- Wheel that moves at least 450 m³/h through a filter fan at 2,550 rpm, running continuously beside a warm motor.
- Datum: the rotor's front face, z with the air.
- Rotor: 92 mm across, 46 mm long, its front edge rounded to 6 mm, which lets air through the disc's vents. Seen from the front, it turns anticlockwise.
- A steel disc, 106 mm across and 1.5 mm thick, lies on that face and must be held fast in the wheel. It has fourteen 3 mm holes on a 49.2 mm radius, and a 20 mm bore that a 1.2 mm high boss on the rotor's face fills; no plastic may enter the bore. Its four screws (8 mm heads, 29 mm radius) and four 9 mm vents (40 mm radius), all at 0, 90, 180 and 270°, must stay free.
- Duct: bore radius 126.0 mm at z 15, 125.8 mm at z 25.
- Struts begin at z 60. A finger grid's face lies at z -35; keep 20 mm from it.
- UL 94 V-0. 20,000 a year.

Warmth and constant centrifugal load call for a stiff plastic that holds its shape: PBT with 30 % glass, V-0, moulded round the disc and then balanced.

Seven blades follow a screw pitch of 180 mm, so they stand at about 27° at the ring and 13° at the tip. They advance 7.7 m/s, against 3.1 m/s of air through the annulus; the rest builds pressure. At the ring each blade covers about 37 of 49 mm, so none overlaps the next and the mould opens straight.

The tip radius is 123.2 mm, leaving 2.6 to 2.8 mm to the duct. Blades thin from about 4 mm at the ring to 1.5 mm at the tip, measured along the axis.

The ring grips the disc's rim with 2.5 mm in front and 1.5 mm behind, and stands about 6 mm clear of the rotor. Four spokes lead the melt from the middle, between screws and vents.

The model, in FreeCAD:

```python
"""Impeller. Seven twisted sickles on a ring that stands clear of the rotor"""

import FreeCAD as App
import Part
from FreeCAD import Vector
import math

SIZE = 320
DRAFT = 1
M4_CLEAR = 4.5
SLOPE = math.tan(math.radians(DRAFT))
SEAT_BORE = 20
DISC_R, DISC_T, KEY_R, KEY_D, VENT_R, VENT_D = 53, 1.5, 49.2, 3, 40, 9
HUB_R, HUB_WALL, HUB_H, RIM_R, RIM_T = 55, 2.5, 37, 46.5, 1.5
HUB_FRONT, STAR_R, STAR_W = -DISC_T - HUB_WALL, 14, 10
BLADES, TIP_R, BLADE_PITCH, BLADE_Z = 7, 123.2, 180, 20
BLADE_ROWS = [(44, 60, 4.6), (64, 75, 3.8), (84, 95, 2.9), (104, 120, 2.1), (126, 160, 1.4)]  # radius, camber radius, thickness
LEADING = [(46, -18), (84, -20), (121, -31)]  # sickle edges, from root to tip
TRAILING = [(46, 18), (88, 22), (125, 14)]
MOTOR_PCD = 58
DISC_HOLES = [(MOTOR_PCD / 2, 4, M4_CLEAR), (VENT_R, 4, VENT_D), (KEY_R, 2 * BLADES, KEY_D)]
ORIGIN = Vector(0, 0, 0)
AXIS = Vector(0, 0, 1)


def make_impeller_hub():
    """The steel disc that the screws clamp to the rotor. The impeller is moulded through its rim; its vents cool the rotor"""
    base = Vector(0, 0, -DISC_T)
    holes = [Part.makeCylinder(SEAT_BORE / 2, DISC_T, base)]
    for radius, count, d in DISC_HOLES:
        hole = Part.makeCylinder(d / 2, DISC_T, base + Vector(radius, 0, 0))
        holes += [hole.rotated(ORIGIN, AXIS, i * 360 / count) for i in range(count)]
    return Part.makeCylinder(DISC_R, DISC_T, base).cut(holes)


def blade_sheet(front, back):
    """A cambered screw surface of one pitch, from front to back thicknesses behind its middle."""
    sections = []
    for radius, camber, thick in BLADE_ROWS:
        middle = [Vector(radius, y, BLADE_Z + y * BLADE_PITCH / (2 * math.pi * radius) + y * y / (2 * camber)) for y in (-HUB_H, 0, HUB_H)]
        rows = [[p + Vector(0, 0, side * thick) for p in middle] for side in (front, back)]
        faces = []
        for points in rows:
            curve = Part.BSplineCurve()
            curve.interpolate(points)
            faces.append(curve.toShape())
        sections.append(Part.Wire([
            faces[0],
            Part.makeLine(rows[0][-1], rows[1][-1]),
            faces[1],
            Part.makeLine(rows[1][0], rows[0][0]),
        ]))
    return Part.makeLoft(sections, True, False, False, 8)


def blade_form(front, back):
    leading = [Vector(x, y, 0) for x, y in LEADING]
    trailing = [Vector(x, y, 0) for x, y in TRAILING]
    outline = Part.Wire([
        Part.Arc(*leading).toShape(),
        Part.makeLine(leading[2], trailing[2]),
        Part.Arc(*trailing).toShape(),
        Part.makeLine(trailing[0], leading[0]),
    ])
    form = Part.Face(outline).extrude(Vector(0, 0, SIZE))
    return form.common(blade_sheet(front, back))


lean = (HUB_H - HUB_FRONT) * SLOPE * 0.6
front = Vector(0, 0, HUB_FRONT)

# behind a blade the ring's draft runs the other way
blade = Part.makeCone(HUB_R + lean + 0.2, HUB_R + 0.2, HUB_H - HUB_FRONT, front).rotated(ORIGIN, AXIS, 180)
blade = blade.common(blade_form(0, HUB_H))
blade = blade.fuse(blade_form(-0.5, 0.5))
blade = blade.common(Part.makeCylinder(TIP_R, SIZE, Vector(0, 0, -SIZE / 2)).rotated(ORIGIN, AXIS, 180))

impeller = Part.makeCone(HUB_R - lean, HUB_R, HUB_H - HUB_FRONT, front).rotated(ORIGIN, AXIS, 180)
impeller = impeller.makeFillet(RIM_T, [min(impeller.Edges, key=lambda e: e.CenterOfMass.z)])
impeller = impeller.multiFuse([blade.rotated(ORIGIN, AXIS, i * 360 / BLADES) for i in range(BLADES)])
impeller = impeller.cut(Part.makeCone(HUB_R - HUB_WALL - lean, HUB_R - HUB_WALL + lean, 2 * HUB_H, Vector(0, 0, RIM_T)))

# four spokes lead the melt from the middle
windows = Part.makeCylinder(RIM_R, HUB_WALL, front).cut([
    Part.makeCylinder(STAR_R, HUB_WALL, front),
    Part.makeBox(2 * HUB_R, STAR_W, HUB_WALL, Vector(-HUB_R, -STAR_W / 2, HUB_FRONT)),
    Part.makeBox(STAR_W, 2 * HUB_R, HUB_WALL, Vector(-STAR_W / 2, -HUB_R, HUB_FRONT)),
])
impeller = impeller.cut(windows.rotated(ORIGIN, AXIS, 45))
impeller = impeller.cut(Part.makeCylinder(RIM_R, HUB_H, Vector(0, 0, -DISC_T)))
impeller = impeller.cut(make_impeller_hub())

result = impeller.removeSplitter()
Part.show(result)
```
